A toothed belt on a small robot arm is 1.8 mm too long for its path. A ball-bearing idler pressing on its back takes up the slack, and this part carries the idler and sets its position.

- Mounting: one M3 screw into the arm's flat top, which is the datum for heights. With the belt tight, the idler's axis is 2.5 mm from the screw's.
- Bearing: bore 10 mm, outside 19 mm, width 7 mm, inner ring 12.9 mm across.
- Belt: 6 mm wide, from 8 to 14 mm above the arm.
- The belt presses on the idler with up to 45 N.
- An 8 mm spindle stands 17.7 mm from the idler's axis.
- The belt's small pulley, 16 mm across and starting 1.5 mm above the arm, stands 19.6 mm from the idler's axis, 124° round from the spindle. On the spindle's other side, 43° round, a bushing's flange, 5 mm high, comes within 13.5 mm of that axis.
- Set once in assembly and again when the belt is changed, with ordinary tools from above and the side.
- Solvent vapour.
- Yearly need: 1,200.

An eccentric post needs no slot and no second screw: turning it about its screw moves the idler, and tightening the screw locks it. With 2.5 mm between the two axes, half a turn takes up about 2.5 mm of belt, more than the 1.8 mm of slack.

It is turned from stainless hexagon bar, 14 mm across flats, so its flats cost no milling. The hexagon is 6.5 mm high. A 1 mm land, 12.6 mm across, then lifts the bearing to 7.5 mm and touches only its inner ring. The bearing spans 7.5 to 14.5 mm, half a millimetre beyond the belt on each side.

The journal is 9.98 mm, which leaves room for retaining compound to fix the bearing. The 3.2 mm screw hole is drilled off centre and leaves 0.9 mm of the journal's wall beside it.

The belt tips the post with 45 N × 11 mm. The hexagon's nearest edge is 4.5 mm from the screw, so 110 N of clamping keeps it from tipping, far less than an M3 screw gives.

The post is set with a hex key, as a spanner has no room. A 14 mm open-ended spanner is about 30 mm across its jaws and needs 15 mm round the hexagon's axis, but the spindle leaves 13.7 mm, the bushing's flange 13.5 mm and the pulley 11.6 mm. So each of the six flats has a 3 mm hole in its middle, 2.5 mm deep. A 2.5 mm hex key, 2.9 mm across its corners, turns the post by them from the side, between spindle and pulley. Turning about the screw, it can swing 68° there, more than the 60° from one flat to the next. Beside the screw the drill's point breaks into the screw's hole, which does no harm.

The part in CadQuery (millimetres):

```python
"""Belt shoe. An eccentric post for the theta belt's idler, turned about its screw by a hex key in its flats, and locked by the screw. Half a turn takes up 2.5 of the belt's length."""

import math

import cadquery as cq

HUB_BEARING = (10, 19, 21, 12.9)
SLIP = 0.01                                 # comes off the radius of a journal
HUB_R = HUB_BEARING[0] / 2 - SLIP

SHOE_HEX, SHOE_SEAT, SHOE_H, SHOE_OFFSET = 14, 7.5, 14.7, 2.5
KEY_D, KEY_DEPTH = 3, 2.5                   # holes in the flats, for a 2.5 hex key
SHOE_PROFILE = [(0, SHOE_SEAT - 1), (6.3, SHOE_SEAT - 1), (6.3, SHOE_SEAT), (HUB_R, SHOE_SEAT), (HUB_R, SHOE_H - 0.3), (HUB_R - 0.3, SHOE_H), (0, SHOE_H)]

post = cq.Workplane("XZ").polyline(SHOE_PROFILE).close().revolve(360, (0, 0, 0), (0, 1, 0))
screw_hole = cq.Workplane("XY").center(0, -SHOE_OFFSET).circle(3.2 / 2).extrude(SHOE_H)

shoe = (
    cq.Workplane("XY")
    .polygon(6, SHOE_HEX / math.cos(math.pi / 6))
    .extrude(SHOE_SEAT - 1)
    .union(post)
    .cut(screw_hole)
)

# the key's holes, which end in the drill's point
key_end = SHOE_HEX / 2 - KEY_DEPTH
key_hole = (
    cq.Workplane("XY", origin=(0, 0, (SHOE_SEAT - 1) / 2))
    .moveTo(key_end - 0.3 * KEY_D, 0)
    .lineTo(key_end, KEY_D / 2)
    .lineTo(key_end + 2 * KEY_DEPTH, KEY_D / 2)
    .lineTo(key_end + 2 * KEY_DEPTH, 0)
    .close()
    .revolve(360, (0, 0, 0), (1, 0, 0))
)
for i in range(6):
    shoe = shoe.cut(key_hole.rotate((0, 0, 0), (0, 0, 1), 30 + 60 * i))

result = shoe
```
